This arm lays a microphone on the calf and folds away against the inside of a curved band. From the band's axis and its slot's mid-height: the arm turns on an upright 4 mm pin at 78.3 mm radius, between lugs 19 mm apart whose middle is 4.5 mm down. A spring coil round the pin, 6.7 mm across and 13.1 mm tall, pushes it with a 1 mm leg.

The microphone, 23 mm across and with its back 1.8 mm behind the ball's centre, tilts 22 degrees each way on a ball with a 1.8 mm stud. Parked, the ball lies at 78.4 mm radius, 39 degrees round from the pin; then the arm swings in 45 degrees and stops on rubber. The rubber's face is square to the radius through the pin, 0.2 mm inside the pin's axis, and lies 3.8 to 7.8 mm from the pin on the side away from the ball. Behind the parked ball there's an opening 5 mm high, free out to 87 mm radius; toward the pin it grows shallower, and closes 19 mm from the ball. Elsewhere a wall starts at 79 mm, but behind the ball it is hollowed to 80.4 mm for the microphone's back, and between the lugs it is open to 82 mm, from 3.8 mm short of the pin to 5.6 mm past it toward the ball. A magnet in the wall, 23 degrees from the pin, faces a 5 × 2 mm one in the arm. From 12 to 19 degrees from the pin, a block under the arm reaches in to 74.5 mm radius; its top is 5.5 mm down.

Fingers reach in only from below the band, whose edge is 11 mm down. Leaning load 5 N. 20 a year.

To fold flat, the arm follows the band's curve: a beam from 75 to 78.6 mm radius, 9.6 mm high. Toward the pin it deepens to an 18.6 mm fork, whose two 2.5 mm knuckles run above and below the spring. They are drilled in line to 4.2 mm for an easy turn on the pin. A back between them has the groove for the spring's leg and the heel that meets the rubber.

With 5 N on the ball, the beam's root, 36 mm away, sees 5 × 36 / 20.7 = 9 MPa. The section at the magnet's recess sees about the same. PA12 bears 48.

The tip is 4.4 mm high and drilled 1.9 mm right through, so the stud is bonded over the tip's whole 3.8 mm. Parked, it enters the 5 mm opening, and 1 mm chamfers lead it in despite the hinge's play.

A finger tab 7 mm wide hangs to 20 mm below mid-height, 9 mm under the band's edge. Sintering makes fork and tab without supports.

The model, in FreeCAD:

```python
"""Sensor arm. Parked, about the band's axis, with z = 0 at its slot's mid-height. It deepens toward the hinge, where its load is greatest."""

import FreeCAD as App
import Part
from FreeCAD import Vector
from math import acos, cos, degrees, radians, sin

PUSH = 0.2
LEAD_IN = 0.5
LUG_TOP = 7.5
PIN_L = 24
FORK_BORE = 4.2
LUG_T = 2.5
KNUCKLE_R = 3.3
KNUCKLE_T = 2.5
LUG_GAP = PIN_L - 2 * LUG_T
FORK_H, FORK_ARC, FORK_GUSSET, FORK_BACK = LUG_GAP - 2 * PUSH, 12, [(2.6, 2), (0.1, 5.5)], (-5, -1)
COIL_ROOM = 7.6
HEEL_X = -0.2
HEEL_L = 7
HEEL_TIP = 1.4
MAGNET_D, MAGNET_T = 5, 2  # two magnets hold an arm parked with 6 N, against 2.8 N from the spring
SPRING_WIRE = 1
COIL_R = 2.85
COIL_PITCH = 1.05
COIL_TURNS = 11
LEG_L, FIXED_LEG, ARM_LEG = 10, 105, 84  # the legs' headings when parked
PARK_R, REACH, SKIN_R = 73, 40, 59  # radius of the head's face when parked, its travel, and its radius on this calf
PIVOT_R, PIVOT_AT, ARM_L, MAGNET_AT = 78.3, -40, 52, -17
ARM_RI, ARM_RO, ARM_END, ARM_TAPER, TIP_H, TIP_LEAD_IN = 75, 78.6, -12.8, 6, 4.4, 1
STUD_L = 7.4  # from the ball's centre; the stud is bonded flush with the tip's back
ARM_TIP_FRONT = [(3.6, 2.2), (3.6, -2.2), (4.2, -4), (4.1, -11), (0.8, -14.5), (1.5, -18)]
ARM_TIP_BACK = [(4.2, -18), (STUD_L, -12.5), (STUD_L, 2.2)]
TAB_AT, TAB_W, TAB_T, TAB_END = -15.5, 7, 2.5, -20  # finger tab
PIEZO_T = 0.2
PLATE_T = 0.5
FILM_T = 0.2
WASHER_T = 1.5
SEAT_DEPTH = 2 * PLATE_T + PIEZO_T + WASHER_T
BALL_D = 5
STUD_HOLE = 1.9
BALL_Z = SEAT_DEPTH + BALL_D / 2
ORIGIN, UP = Vector(0, 0, 0), Vector(0, 0, 1)


def polar(radius, angle, z=0):
    return Vector(radius * cos(radians(angle)), radius * sin(radians(angle)), z)


def outline(points):
    return Part.Face(Part.makePolygon(points + points[:1]))


def plate(points, height):
    """An upright prism on a flat outline, with z = 0 at its mid-height."""
    return outline([Vector(x, y, -height / 2) for x, y in points]).extrude(Vector(0, 0, height))


def drill(at, way, d, depth):
    """The cutter for a flat-bottomed hole."""
    return Part.makeCylinder(d / 2, depth, at, way)


def corner(a, b, opposite):
    """The angle between two sides of a triangle."""
    return degrees(acos((a ** 2 + b ** 2 - opposite ** 2) / (2 * a * b)))


def arm_angle(face_radius):
    """Between the sensor arm and the line from its pivot to the band's axis."""
    return corner(PIVOT_R, ARM_L, face_radius + FILM_T + BALL_Z)


ARM_SET, ARM_SWING = (arm_angle(PARK_R) - arm_angle(radius) for radius in (SKIN_R, PARK_R - REACH))
BEAM = App.Placement(ORIGIN, App.Rotation(UP, 180 - arm_angle(PARK_R)))  # from a hinge, x along its parked arm
PIVOT = App.Placement(polar(PIVOT_R, PIVOT_AT), App.Rotation(UP, PIVOT_AT))
HINGE = PIVOT * App.Placement(Vector(0, 0, LUG_TOP - PIN_L / 2), App.Rotation())
BALL = PIVOT * BEAM * App.Placement(Vector(ARM_L, 0, 0), App.Rotation(UP, -90))
ARM_TOP = HINGE.Base.z + FORK_H / 2
FORK_END = [polar(radius, FORK_ARC) - Vector(PIVOT_R, 0, 0) for radius in (ARM_RO, ARM_RI)]
COIL_ANGLE = 360 * COIL_TURNS + FIXED_LEG + 180 - ARM_LEG - ARM_SET
COIL_H = COIL_PITCH * COIL_ANGLE / 360
LEG_ROOM = FORK_H - 2 * KNUCKLE_T - COIL_H


def arm_fork():
    """The arm's root: two knuckles, and a back that runs round the coil to the heel."""
    swing = App.Rotation(UP, -ARM_SWING)
    heel = [swing.multVec(Vector(x, y, 0)) for x, y in ((HEEL_X - HEEL_TIP, -HEEL_L), (HEEL_X, -HEEL_L), (HEEL_X, 0))]
    points = FORK_GUSSET + [(p.x, p.y) for p in FORK_END] + [FORK_BACK] + [(p.x, p.y) for p in heel]
    fork = Part.makeCylinder(KNUCKLE_R, FORK_H, Vector(0, 0, -FORK_H / 2))
    fork = fork.fuse(plate(points, FORK_H)).removeSplitter()
    room_h = FORK_H - 2 * KNUCKLE_T
    fork = fork.cut(Part.makeCylinder(COIL_ROOM / 2, room_h, Vector(0, 0, -room_h / 2)))
    fork = fork.cut(Part.makeBox(COIL_ROOM, 2 * COIL_ROOM, room_h, Vector(0, -COIL_ROOM, -room_h / 2)))
    # The groove in which the spring's leg bears
    groove = Part.makeBox(LEG_L + 1, COIL_ROOM, LEG_ROOM,
                          Vector(0, COIL_R + SPRING_WIRE / 2 - COIL_ROOM, (COIL_H - LEG_ROOM) / 2))
    fork = fork.cut(groove.rotated(ORIGIN, UP, ARM_LEG))
    fork = fork.cut(Part.makeCylinder(FORK_BORE / 2, FORK_H + 2, Vector(0, 0, -FORK_H / 2 - 1)))
    return fork.removeSplitter()


bottom, foot, reach = -ARM_TOP, ARM_TOP - FORK_H, FORK_END[1].y
arm = arm_fork().transformed(HINGE.toMatrix())
taper = outline([Vector(-COIL_ROOM, y, z) for y, z in ((ARM_TAPER, foot), (reach, bottom), (ARM_L, bottom), (ARM_L, foot))])
arm = arm.cut(taper.extrude(Vector(2 * COIL_ROOM, 0, 0)).transformed(PIVOT.toMatrix()))

start = PIVOT_AT + FORK_ARC
band = Part.makeCylinder(ARM_RO, 2 * ARM_TOP, Vector(0, 0, bottom), UP, ARM_END - start)
band = band.rotated(ORIGIN, UP, start)
band = band.cut(Part.makeCylinder(ARM_RI, 2 * ARM_TOP + 2, Vector(0, 0, bottom - 1)))

tip = plate(ARM_TIP_FRONT + ARM_TIP_BACK, TIP_H)
# Chamfers lead the tip into the opening behind the parked ball, whatever the hinge's play
back = [e for e in tip.Edges
        if e.CenterOfMass.x > STUD_L - 0.01 and abs(e.CenterOfMass.z) > TIP_H / 2 - 0.01]
tip = tip.makeChamfer(TIP_LEAD_IN, back).transformed(BALL.toMatrix())

tab = Part.makeBox(TAB_T, TAB_W, bottom - TAB_END, Vector(ARM_RI + PUSH, -TAB_W / 2, TAB_END))
tab = tab.makeChamfer(LEAD_IN, [e for e in tab.Edges if e.CenterOfMass.z < TAB_END + 0.01])
tab = tab.rotated(ORIGIN, UP, TAB_AT)

arm = arm.fuse(band).fuse(tip).fuse(tab).removeSplitter()
arm = arm.cut(drill(polar(ARM_RO + PUSH, MAGNET_AT), polar(-1, MAGNET_AT), MAGNET_D + PUSH, MAGNET_T))
arm = arm.cut(drill(BALL.Base, BALL.Rotation.multVec(Vector(1, 0, 0)), STUD_HOLE, 2 * STUD_L))

result = arm.removeSplitter()
Part.show(result)
```
